A gear train runs in grease inside one leg of a robot's hand, and this cover closes it against coolant and chips. Measured from the first gear's axis along the leg, the opening runs from −39 to 149 mm, is 78 mm wide and has round ends; the milled face around it runs from −60 to 155 mm and widens from 116 to 140 mm, with 56 mm corners at the narrow end. Nine M6 threads lie at (−49, 0), (0, ±50), (62, ±52), (112, ±55) and (147, ±28). A gear pin ends 1 mm below the face, and a 0.5 mm gasket lies between. Fresh grease is pumped in now and then by a port in the leg's side, and the old leaves by the port opposite; both are plugged otherwise. The yearly number is 3,000.

Nothing stands out of the leg: the highest pin stays 1.5 mm under the cover once the gasket is in. The cover can therefore be flat, and a laser cuts it with its holes from 3.04 mm DC01 sheet. There is no bend and no tool to pay for. It is tumbled to break the edges, then painted.

The outline follows the leg's taper and stays 1 to 4 mm inside the milled face, so it doesn't overhang. The end round the first gear has 54 mm corners.

The screws are 44 to 70 mm apart. With sheet of this thickness, that keeps the gasket pressed between them when grease is pumped in, as long as the port opposite is open. In a closed leg a grease gun soon passes the 5 bar or so that bend this sheet for good over the 78 mm opening, so that plug comes out first. The 6.6 mm holes leave at least 3.9 mm of land to the opening.

The model, in CadQuery:

```python
"""Leg cover."""

import cadquery as cq

SHEET, GASKET = 3.04, 0.5
CLEARANCE = 6.6  # M6

HAND_FACE = 155
LEG_COVER = [(HAND_FACE - 1, -66), (HAND_FACE - 1, 66), (-57, 56), (-57, -56)]
LEG_SCREWS = [(-49, 0), (0, 50), (0, -50), (62, 52), (62, -52), (112, 55), (112, -55), (147, 28), (147, -28)]

result = (
    cq.Workplane("XY", origin=(0, 0, GASKET))
    .polyline(LEG_COVER)
    .close()
    .extrude(SHEET)
    .edges("|Z and >X")
    .fillet(6)
    .edges("|Z and <X")
    .fillet(54)
    .faces(">Z")
    .workplane(origin=(0, 0, 0))
    .pushPoints(LEG_SCREWS)
    .hole(CLEARANCE)
)
```
